This bed carries the stock and both vise jaws of a band saw. Datum: x = 0 at the fixed jaw's face, y = 0 in the blade's plane, z = 0 on the 198 mm disc below, centred at (-27, 48). Four M10 screws enter the disc at (-106, 18), (-32, 18), (-15, 75) and (-15, 135). Stock lies at z 117. The fixed jaw needs M8 threads at y 66, 106 and 146, z 101, 79 and 101. The sliding jaw's nut, 94 long with a 14 mm tongue and 36 mm body, stops 54 mm from x = 0 and must travel 240. Its screw, at y 106 and z 69, is held at the far end, x -434, by a nut with a 46 mm pilot and four M6 screws, on a 56 mm circle 16 degrees above and below the screw's level on each side. A stop rod needs M10 at x -99, z 83; a strap M6 at x -338, z 57. Clamping spreads the jaws with 4.9 kN, 89 mm above the bed. Our milling vise opens 150 mm; we build 1,200 yearly.

Grey iron suits a bed that must stay flat and be slid on, and sand casting round one core gives the hollow shape. The bed is a channel, open below, with walls of about 9 mm under a slotted deck.

The slot is 14 mm wide and 390 long. Its end stops the nut after 263 mm of travel. A milled way 56 mm wide under the deck clears the nut's body.

Clamping bends the bed upward between the jaws: 4.9 kN about 113 mm above the section's centre is 554 N m. On roughly 1.5 million mm4 that puts about 11 MPa of tension in the deck, pull included, which is low for grey iron.

A shelf carries the stock to 19 mm from the blade. Shelf to rear wall measures 148 mm, which leaves 2 mm in the milling vise, because a sand casting of this width can come out 1.8 mm over: at 149.8 mm even the widest bed enters. A shelf 1.5 mm nearer the blade would make the widest bed 151.3 mm, which is 1.3 mm too wide. The foot spreads wider below, 14 mm thick, so that its screws stand outside the walls where a key reaches them.

The part in CadQuery (millimetres):

```python
"""Vise bed. The brief's datum lies at (-63, -15, 559) here; the axes run the same way."""

from math import atan2, cos, degrees, pi, radians, sin, tan
import cadquery as cq

DRAFT = 1
STOCK = 3
EDGE_BREAK = 0.3
DISC_TOP = 559
BED_X0, JAW_X, BED_Y0, BED_Y1, BED_Z = -497, -63, 30, 152, 676
VISE_Y = (BED_Y0 + BED_Y1) / 2
SCREW_Z = 628
SLOT_X0, SLOT_X1, SLOT_W, BED_DECK, FOOT_TOP = -474, -84, 14, 20, 573
BED_ROOF = BED_Z - 16  # the underside of the deck beside the slot's lips
SHELF_Y = 4  # the bed, up to 1.8 wider as cast, must fit the mill's vise, which opens 150
PEDESTAL_X, FOOT_X, FOOT_Y, NOSE_Z = (-198, -97), -54, (-12, 168), 622
FOOT_SCREWS = [(-169, 3), (-95, 3), (-78, 60), (-78, 120)]
JAW_SCREWS = [(VISE_Y - 40, 660), (VISE_Y, 638), (VISE_Y + 40, 660)]
CAM_PILOT = 46
CAM_SCREW_R = 28
STOP_ROD = (-162, 642)
LOCK_STRAP = (-401, 616)
PITCH = {8: 1.25, 10: 1.5}
DRILL_POINT = tan(radians(20)) / 2  # of the diameter


def polar(r, angle, centre=(0, 0)):
    return centre[0] + r * cos(radians(angle)), centre[1] + r * sin(radians(angle))


CAM_SCREWS = [polar(CAM_SCREW_R, side + turn, (VISE_Y, SCREW_Z)) for side in (0, 180) for turn in (-16, 16)]


def rounded(a, b, c):
    """Start, middle and end of the arc at corner b of the path a, b, c; a sharp corner gives one point."""
    if not any(b[2:]):
        return [b[:2]]
    turn = shifted(a, b, c, 0)[1]
    radius = b[2] if turn > 0 else -b[2]
    centre, heading = shifted(a, b, c, radius)[0], atan2(b[1] - a[1], b[0] - a[0])
    return [polar(radius, degrees(heading + turn * k / 2) - 90, centre) for k in range(3)]


def outline(workplane, corners):
    """A closed wire through corners (a, b) or (a, b, radius)."""
    bends = [rounded(*three) for three in zip(corners[-1:] + corners, corners, corners[1:] + corners)]
    path = workplane.moveTo(*bends[0][0])
    for i, bend in enumerate(bends):
        if i:
            path = path.lineTo(*bend[0])
        if len(bend) > 1:
            path = path.threePointArc(bend[1], bend[2])
    return path.close()


def oblong(a0, a1, b0, b1, radius=0):
    return [(a0, b0, radius), (a1, b0, radius), (a1, b1, radius), (a0, b1, radius)]


def both_sides(middle, half):
    """A symmetric outline from its corners (offset, b, radius) on one side."""
    return [(middle + side * a, b, radius) for side in (1, -1) for a, b, radius in half[::side]]


def shifted(a, b, c, by):
    """Corner b of the path a, b, c, moved so that both legs lie further left."""
    first, second = atan2(b[1] - a[1], b[0] - a[0]), atan2(c[1] - b[1], c[0] - b[0])
    turn = (second - first + pi) % (2 * pi) - pi
    return polar(by / cos(turn / 2), degrees(first + turn / 2) + 90, b), turn


def inset(corners, by):
    """An anticlockwise outline, made smaller all round."""
    moved = []
    for a, b, c in zip(corners[-1:] + corners, corners, corners[1:] + corners):
        corner, turn = shifted(a, b, c, by)
        moved.append((*corner, max(b[2] - (by if turn > 0 else -by), 1) if b[2] else 0))
    return moved


def block(x0, x1, y0, y1, z0, z1):
    return cq.Workplane("XY").box(x1 - x0, y1 - y0, z1 - z0, centered=False).translate((x0, y0, z0))


def drafted(corners, wide, narrow, draft=DRAFT):
    """A cast prism along y that tapers from its anticlockwise outline at wide."""
    end = inset(corners, abs(narrow - wide) * tan(radians(draft)))
    sections = [outline(cq.Workplane("XZ", origin=(0, y, 0)), shape).val() for y, shape in ((wide, corners), (narrow, end))]
    return cq.Workplane(obj=cq.Solid.makeLoft(sections, True))


def cast_boss(origin, d, high, root=3):
    """A round boss along y with 2 degrees of draft, blended into the face that it stands on."""
    foot = d / 2 + high * tan(radians(2))
    profile = [(0, -1), (foot + root, -1), (foot + root, 0), (foot, 0, root), (d / 2, high), (0, high)]
    return outline(cq.Workplane("XY", origin=origin), profile).revolve(360, (0, 0), (0, 1))


def tap_drill(d):
    return round(d - PITCH[d] + 0.01, 1)


def tapped(body, along, places, d, depth):
    """Blind threads; the core hole goes three pitches deeper and ends in the drill's point."""
    core, bottom = tap_drill(d), depth + 3 * PITCH[d]
    tool = (
        cq.Workplane("XZ")
        .polyline([(0, 0), (d / 2, 0), (d / 2, depth), (core / 2, depth), (core / 2, bottom), (0, bottom + DRILL_POINT * core)])
        .close()
        .revolve(360, (0, 0), (0, 1))
        .val()
    )
    for place in places:
        body = body.cut(cq.Workplane(obj=tool.moved(cq.Plane(origin=place, normal=along).location)))
    return body


BED_TOP, BED_SOLE = BED_Z + STOCK + 1.5, DISC_TOP - STOCK - 1.5  # as cast, at the parting
BED_ROOM = oblong(BED_X0 + 14, PEDESTAL_X[1] - 10, BED_SOLE - 30, BED_ROOF)
WAY_X, WAY_W = (SLOT_X0 - 5, -116), 56  # milled under the deck for the nut
SLOT_FLOOR = BED_Z - BED_DECK - STOCK - 1
FOOT_MILLED = PEDESTAL_X[1] + 3, BED_Y0 - 3  # the foot's top is milled to the right of this x, and before this y


def bed_core():
    """The room under the deck, which is open below."""
    lips = both_sides(VISE_Y, [(21, BED_Z - BED_DECK - STOCK, 3), (29, BED_ROOF, 6), (36, BED_ROOF, 0), (36, BED_Z, 0)])
    room = (
        drafted(BED_ROOM, VISE_Y, BED_Y0 + 9)
        .union(drafted(BED_ROOM, VISE_Y, BED_Y1 - 9))
        .cut(outline(cq.Workplane("YZ", origin=(BED_X0, 0, 0)), lips).extrude(JAW_X - BED_X0))
    )
    middle = (BED_ROOM[0][0] + BED_ROOM[1][0]) / 2

    def outside(edge):
        """The edges round the two long walls, and those over the end walls."""
        x, y, z = edge.Center().toTuple()
        return z > BED_SOLE and (abs(y - VISE_Y) > 51 or (z > BED_ROOF - 10 and abs(x - middle) > 100))

    room = room.edges().filter(outside).fillet(4)
    return room.cut(cast_boss((STOP_ROD[0], BED_Y0 + 9, STOP_ROD[1]), 26, 17))


def vise_bed_casting():
    """Parted along the middle of the slot."""
    (x0, x1), left, right, top = PEDESTAL_X, BED_X0 - STOCK - 1.5, JAW_X + STOCK + 1.5, FOOT_TOP + STOCK
    side = [(left, BED_TOP, 5), (left, 597, 5), (BED_X0 + 22, 597, 4), (BED_X0 + 26, 607, 4), (x0, 583, 5),
            (x0, BED_SOLE, 5), (x1, BED_SOLE, 5), (x1, NOSE_Z - 1, 8), (right, NOSE_Z - 1, 5), (right, BED_TOP, 5)]
    (y0, y1), fall = FOOT_Y, tan(radians(DRAFT))

    foot_plan = [(x0 + 9, BED_Y0 + 5), (-184, y0, 6), (FOOT_X, y0, 8), (FOOT_X + 2, VISE_Y), (FOOT_X, y1, 8), (x0 + 11, y1, 8), (x0 + 9, BED_Y1 - 5)]
    foot_end = [(y, z + sign * fall * abs(y - VISE_Y)) for z, sign in ((BED_SOLE, 1), (top + 1, -1)) for y in (y0, VISE_Y, y1)[::sign]]
    foot = (
        outline(cq.Workplane("XY", origin=(0, 0, BED_SOLE)), foot_plan)
        .extrude(top + 1 - BED_SOLE)
        .intersect(cq.Workplane("YZ", origin=(x0, 0, 0)).polyline(foot_end).close().extrude(-x0))
    )

    # carries the stock up to the blade
    shelf_end = [(SHELF_Y, BED_Z + 2), (SHELF_Y, BED_Z - 16, 3), (BED_Y0 + 4, 626), (BED_Y0 + 4, BED_Z + STOCK)]
    shelf_plan = [(-189, BED_Y0 + 4), (-164, SHELF_Y, 4), (JAW_X + 2, SHELF_Y), (JAW_X + STOCK, BED_Y0 + 4)]
    shelf = (
        outline(cq.Workplane("YZ", origin=(x0, 0, 0)), shelf_end)
        .extrude(right - x0)
        .intersect(outline(cq.Workplane("XY", origin=(0, 0, 626)), shelf_plan).extrude(BED_TOP - 626))
        .cut(drafted(oblong(x0 - 20, STOP_ROD[0] + 15, 600, BED_Z - 10, 8), SHELF_Y - 1, BED_Y0 + 5, draft=4))
    )

    front = drafted(side, VISE_Y, BED_Y0).faces("<Y").edges().fillet(3)
    back = drafted(side, VISE_Y, BED_Y1).faces(">Y").edges().fillet(3)
    body = front.union(back).union(foot)
    # the root of the foot, round the pedestal
    foot_root = cq.selectors.BoxSelector((x0 + 6, BED_Y0 - 1, DISC_TOP + 5), (x1 + 7, BED_Y1 + 1, top + 2))
    body = body.edges(foot_root).fillet(2.5)
    body = body.union(shelf)
    # the root of the shelf, round the stop rod's recess
    shelf_root = cq.selectors.BoxSelector((x0 + 8, BED_Y0 - 1, 625), (STOP_ROD[0] + 15, BED_Y0 + 1, BED_Z - 10))
    body = body.edges(shelf_root).filter(lambda edge: edge.Length() > 20).fillet(3)
    return body.cut(bed_core())


x, y = FOOT_MILLED
part = (
    vise_bed_casting()
    .intersect(block(BED_X0, 0, *FOOT_Y, DISC_TOP, BED_Z))
    .cut(block(JAW_X, 0, *FOOT_Y, 600, BED_Z))
    .cut(
        outline(cq.Workplane("XZ", origin=(0, FOOT_Y[0], 0)), oblong(x, 0, FOOT_TOP, FOOT_TOP + 18, 2))
        .extrude(FOOT_Y[0] - FOOT_Y[1])
    )
    .cut(
        outline(cq.Workplane("YZ", origin=(PEDESTAL_X[0], 0, 0)), oblong(FOOT_Y[0] - 5, y, FOOT_TOP, FOOT_TOP + 18, 2))
        .extrude(-PEDESTAL_X[0])
    )
    .cut(
        outline(cq.Workplane("XY", origin=(0, 0, SCREW_Z)), oblong(*WAY_X, VISE_Y - WAY_W / 2, VISE_Y + WAY_W / 2, 9))
        .extrude(BED_Z - BED_DECK - SCREW_Z)
    )
    .cut(
        cq.Workplane("XY", origin=((SLOT_X0 + SLOT_X1) / 2, VISE_Y, SLOT_FLOOR))
        .slot2D(SLOT_X1 - SLOT_X0, SLOT_W)
        .extrude(BED_Z - SLOT_FLOOR)
    )
    .cut(cq.Workplane("YZ", origin=(BED_X0, 0, 0)).moveTo(VISE_Y, SCREW_Z).circle(CAM_PILOT / 2).extrude(16))
    .cut(cq.Workplane("YZ", origin=(BED_X0, 0, 0)).pushPoints(CAM_SCREWS).circle(3).extrude(16))
    .cut(cq.Workplane("XY", origin=(0, 0, DISC_TOP)).pushPoints(FOOT_SCREWS).circle(5.5).extrude(FOOT_TOP - DISC_TOP))
)
part = tapped(part, (-1, 0, 0), [(JAW_X, a, b) for a, b in JAW_SCREWS], 8, 20)
part = tapped(part, (0, 1, 0), [(STOP_ROD[0], BED_Y0, STOP_ROD[1])], 10, 16.5)
part = part.cut(cq.Workplane("XZ", origin=(0, BED_Y0, 0)).moveTo(*LOCK_STRAP).circle(3).extrude(-10))

# the sharp edges round the foot's milled top, and round the step before the pedestal
top_edges = cq.selectors.BoxSelector((-200, FOOT_Y[0] - 1, FOOT_TOP - 0.01), (-50, FOOT_Y[1] + 1, FOOT_TOP + 0.01))
inner_edges = cq.selectors.BoxSelector((-175, 0, FOOT_TOP - 0.1), (-60, 160, FOOT_TOP + 0.1))
step_edges = cq.selectors.BoxSelector((-200, y - 0.01, FOOT_TOP + 2.2), (x + 4, y + 0.01, FOOT_TOP + 3.5))
part = part.edges(top_edges - inner_edges + step_edges).chamfer(EDGE_BREAK)

result = part
```
